- Joins a robot's elbow drive to its forearm tube and covers the drive's output.
- Datum: the drive's output face, on the elbow axis; depth counts away from the drive.
- Output: 44 mm pilot, eight M8 on a 66 mm circle, two 8 mm dowels. Its 142 mm bearing ring reaches forward from the face. A lip seal of 150 mm runs 29 mm in front of it.
- Forearm tube: 88.9 x 3.96 mm, square to the elbow axis, its middle 16 mm deep, beginning 100 mm from the axis. A cable clamp with two M3 on a 73.6 mm circle lies inside it.
- Cables pass from the output's centre into the tube. An air hose leaves through an M16x1.5 fitting.
- Load: 433 N m at peak, and up to 550 N m if the elbow's brake closes at speed. IP54.
- 200 a year.

The piece is a hollow bell with a neck growing out of its side. Sand casting in A356 gives that shape at 200 a year without costly tools, and only the seats are milled.

A skirt with a 144 mm bore surrounds the bearing ring, and its rim meets the lip seal. Inside, a web bolts to the output, 11 mm thick under the screws' heads. Its screws can be reached only from behind, so the bell's back has an 82 mm opening: the M8 heads on their 66 mm circle need 79. A flat cover with six M3 closes it, on an O-ring in a groove in the casting. The M3 holes lie outside the O-ring and run through into the bell, so water that creeps under the cover's rim could follow their threads in, past any seal under the heads. The screws therefore go in with thread sealant.

The neck blends into the bell with a 12 mm radius and ends in a spigot 32 mm long and 80.6 mm across, which leaves a thin gap for adhesive in the tube. Six M4 threads back the bond. With a 66.6 mm bore and those holes, the spigot sees about 18 MPa at the drive's peak and 22 MPa if the brake closes at speed, low for this alloy. The general wall is 5 mm. The air fitting's thread opens on the bell's curved side, with no flat for a seal ring, so the fitting goes in with thread sealant.

The model, in CadQuery:

```python
"""Elbow knuckle. z = 0 lies 32 mm in front of the drive's output face, and z points toward the drive; x runs along the forearm tube."""

from math import radians, tan
import cadquery as cq

FORE_OFFSET = -48
SLIDE, BOND = 0.06, 0.35  # on diameter: clearance of a pilot or of a seat with retaining compound; epoxy gap in a drawn tube
LEAD_IN = 0.5
O_CORD, O_GROOVE_W, O_GROOVE_DEPTH = 2, 2.381, 1.6

# The drive's output
RING = 142  # crossed-roller bearing: outside
HUB_PILOT, HUB_PCD, HUB_M = 44, 66, 8  # its inner ring: pilot, circle and size of the eight output screws and two dowels
OUT_Z = -32
SCREW_CLEARANCE, SCREW_HEAD = 9, 13
BOLT_ANGLE = 22.5
DOWEL_ANGLE = 90

CAP_SPIGOT = 10
SPIGOT_WALL = 6
TUBE_D, TUBE_WALL, TUBE_SPIGOT = 88.9, 3.96, 32
TUBE_SCREWS, TUBE_M = 6, 4
BLEND = 12  # the radius where a neck grows out of its barrel

WALL, WEB, OPENING = 5, 10, 82
CURVE = ((77, -3), (77, -44), (73, -70), (63, -92), (53, -103))
ELBOW_NECK = [(s, FORE_OFFSET, a, b) for s, a, b in ((15, 56, 42), (45, 52, 43), (75, 46, 44), (100, 44.45, 44.45))]
HOSE_PORT_ANGLE = -48
HOSE_PORT_Z = -58

BACK = OUT_Z - WEB
END_Z = CURVE[-1][1]
NECK_END = ELBOW_NECK[-1][0]
SPIGOT_R = TUBE_D / 2 - TUBE_WALL - BOND / 2
SPIGOT_BORE = SPIGOT_R - SPIGOT_WALL - 1


def turned(points):
    """A closed (radius, z) outline, revolved about z."""
    return cq.Workplane("XZ").polyline(points).close().revolve()


def sleeve(bore, d, z0, z1):
    return turned([(bore / 2, z0), (d / 2, z0), (d / 2, z1), (bore / 2, z1)])


def tapped(m, core, thread, depth):
    """Cutter of a tapped hole that runs along z."""
    r = core / 2
    return turned([(0, -0.5), (m / 2, -0.5), (m / 2, thread), (r, thread), (r, depth), (0, depth + r / tan(radians(59)))]).val()


def neck(walls):
    """Loft through the oval sections of a neck that runs along x."""
    sections = [
        cq.Workplane("YZ", origin=(s, 0, mid)).ellipse(across - w + 0.01, along - w).val()
        for (s, mid, across, along), w in zip(ELBOW_NECK, walls)
    ]
    return cq.Workplane(obj=cq.Solid.makeLoft(sections))


def bell_body(wall=0.0):
    """The bell's outside, or with a wall the room in it."""
    points = [(r - wall, z) for r, z in CURVE]
    points[-2] = (points[-2][0], points[-2][1] + 0.7 * wall)
    points[-1] = (points[-1][0], points[-1][1] + 1.2 * wall)
    tangents = [(q[0] - p[0], q[1] - p[1]) for p, q in (points[:2], points[-2:])]
    return (
        cq.Workplane("XZ")
        .moveTo(*points[0])
        .lineTo(*points[1])
        .spline(points[2:], tangents=tangents, includeCurrent=True)
        .lineTo(0, points[-1][1])
        .lineTo(0, points[0][1])
        .close()
        .revolve()
    )


# The edges where the lofted neck meets its barrel are blended
skin = (
    bell_body()
    .union(neck([0] * 4))
    .faces("%BSPLINE")
    .edges()
    .filter(lambda e: e.Center().x < 75)
    .fillet(BLEND)
)

tube_spigot = (
    cq.Workplane("YZ", origin=(NECK_END - 1, 0, FORE_OFFSET))
    .circle(SPIGOT_R)
    .extrude(TUBE_SPIGOT + 1)
    .faces(">X")
    .edges()
    .chamfer(LEAD_IN)
)

# The way from the barrel into the tube
tube_way = (
    cq.Workplane("XY", origin=(NECK_END, 0, FORE_OFFSET))
    .polyline([
        (-2, 0), (-2, SPIGOT_BORE - 0.3), (0, SPIGOT_BORE - 0.3),
        (10, SPIGOT_BORE), (TUBE_SPIGOT + 1, SPIGOT_BORE), (TUBE_SPIGOT + 1, 0),
    ])
    .close()
    .revolve(360, (0, 0, 0), (1, 0, 0))
)
neck_room = neck([WALL, WALL, WALL, ELBOW_NECK[-1][2] - SPIGOT_BORE]).union(tube_way)

# The skirt and the web, which other rooms leave whole
bell_front = sleeve(0, 2 * CURVE[0][0] - 1.5, BACK, 0)

# The skirt's bore round the output bearing, the pilot in the web, and the opening behind it
skirt, pilot = RING / 2 + 1, (HUB_PILOT + SLIDE) / 2
bell_bores = turned([
    (0, 2), (skirt, 2), (skirt, OUT_Z),
    (pilot + LEAD_IN, OUT_Z), (pilot, OUT_Z - LEAD_IN), (pilot, BACK - 1),
    (OPENING / 2, BACK - 1), (OPENING / 2, END_Z - CAP_SPIGOT - 1), (0, END_Z - CAP_SPIGOT - 1),
])

# The boss that the output screws' heads bear on
bell_seat = sleeve(HUB_PILOT + SLIDE, HUB_PCD + SCREW_HEAD + 1, BACK - 1, BACK + 1)

room = bell_body(WALL).union(neck_room).cut(bell_front).union(bell_bores).cut(bell_seat)

# The groove of the O-ring under the cover
groove_mean = OPENING + 4 + O_CORD
cover_groove = sleeve(groove_mean - O_GROOVE_W, groove_mean + O_GROOVE_W, END_Z - 1, END_Z + O_GROOVE_DEPTH)

web_back = cq.Workplane("XY", origin=(0, 0, BACK - 2))
output_screws = web_back.polarArray(HUB_PCD / 2, BOLT_ANGLE, 360, 8).circle(SCREW_CLEARANCE / 2).extrude(WEB + 3)
output_dowels = web_back.polarArray(HUB_PCD / 2, DOWEL_ANGLE, 360, 2).circle(HUB_M / 2).extrude(WEB + 3)

cover_thread = tapped(3, 2.5, 7, 8)
cover_threads = (
    cq.Workplane("XY", origin=(0, 0, END_Z))
    .polarArray((OPENING + 14) / 2, 30, 360, 6)
    .eachpoint(lambda loc: cover_thread.moved(loc), True)
)

bridge_thread = tapped(3, 2.5, 6, 7.5)
bridge_r = SPIGOT_R - (SPIGOT_WALL + 1) / 2
bridge_threads = (
    cq.Workplane(cq.Plane(origin=(NECK_END + TUBE_SPIGOT, 0, FORE_OFFSET), xDir=(0, 0, 1), normal=(-1, 0, 0)))
    .pushPoints([(bridge_r, 0), (-bridge_r, 0)])
    .eachpoint(lambda loc: bridge_thread.moved(loc), True)
)

# M16 x 1.5
hose_port = (
    cq.Workplane("YZ", origin=(CURVE[0][0] - 12, 0, HOSE_PORT_Z))
    .circle(16 / 2)
    .extrude(12.5)
    .rotate((0, 0, 0), (0, 0, 1), HOSE_PORT_ANGLE)
)

result = (
    skin.union(tube_spigot)
    .cut(room)
    .cut(cover_groove)
    .cut(output_screws)
    .cut(output_dowels)
    .cut(cover_threads)
    .cut(bridge_threads)
    .cut(hose_port)
)

# The tube's screws, in opposite pairs
tube_screw = (
    cq.Workplane("XY", origin=(NECK_END + TUBE_SPIGOT / 2, 0, FORE_OFFSET))
    .circle(TUBE_M / 2)
    .extrude(SPIGOT_R + 1, both=True)
)
for k in range(TUBE_SCREWS // 2):
    angle = (k + 0.5) * 360 / TUBE_SCREWS
    result = result.cut(tube_screw.rotate((0, 0, FORE_OFFSET), (1, 0, FORE_OFFSET), angle))
```
